Under the rear edge of a beach rover's electronics box, something must tie the two side rails together and carry the rear edge of a 2 mm deck. The rails' inner faces are 210 mm apart and the rails are 30 mm high. On each rail sits a bracket with an upright face and an M5 hole, 85 mm from the centreline and 15 mm below the rails' top. The deck's underside is level with the rails' top. Two M5 screws come down through it, 22 mm either side of the centreline and 15 mm behind the bracket faces. Cables and a gland pass directly beneath, so nothing may hang below the rails. The load is about 10 N of deck and boards, in salt air. We need 20 a year.

The part needs one upright face for the brackets and one level face for the deck, which is what an angle has. I saw 30 x 30 x 2 mm aluminium angle to length and drill two 5.5 mm holes in each leg, all 15 mm from the corner. The angle is 209 mm long, which leaves 0.5 mm at each rail, and the holes are measured from its middle. At the full 210 mm it would have no play between the rails, and a cut slightly long wouldn't go in. The upright leg ends level with the rails' underside, so the cables pass freely.

A 2 mm wall is enough. With 10 N at mid-span the moment is 10 x 210 / 4 = 525 N mm. The upright leg alone has a modulus of 2 x 30² / 6 = 300 mm³, so it sees under 2 MPa. Through holes take lock nuts, since 2 mm is too thin for an M5 thread. The angle is anodised against salt.

The model, in FreeCAD:

```python
"""Crossmember. One leg lies under the deck, the other on the corner brackets.

x points rearward from the bracket faces, y down from the rails' top, and z across the rover from its centreline.
LEFT and REAR are here only names for the program's x and y.
"""

import FreeCAD as App
import Part
from FreeCAD import Vector

PROFILE = 30
FRAME_W = 270
INNER_X = FRAME_W / 2 - PROFILE
CROSS_L = FRAME_W - 2 * PROFILE - 1  # 0.5 mm of play at each rail
CROSS_T = 2
ANGLE_HOLE = 20
M5 = 5.5
TRAY_SCREW_X = 22
LEFT = Vector(1, 0, 0)
REAR = Vector(0, 1, 0)
SIDES = (1, -1)


def peg(at, way, d, length):
    return Part.makeCylinder(d / 2, length, at, way)


CROSS_HOLES = [hole for s in SIDES for hole in ((Vector(PROFILE / 2, 0, s * TRAY_SCREW_X), REAR), (Vector(0, PROFILE / 2, s * (INNER_X - ANGLE_HOLE)), LEFT))]

points = [(0, 0), (PROFILE, 0), (PROFILE, CROSS_T), (CROSS_T, CROSS_T), (CROSS_T, PROFILE), (0, PROFILE), (0, 0)]
profile = Part.Face(Part.makePolygon([Vector(x, y, -CROSS_L / 2) for x, y in points]))
angle = profile.extrude(Vector(0, 0, CROSS_L))
for at, way in CROSS_HOLES:
    angle = angle.cut(peg(at, way, M5, CROSS_T))

result = angle
Part.show(result)
```
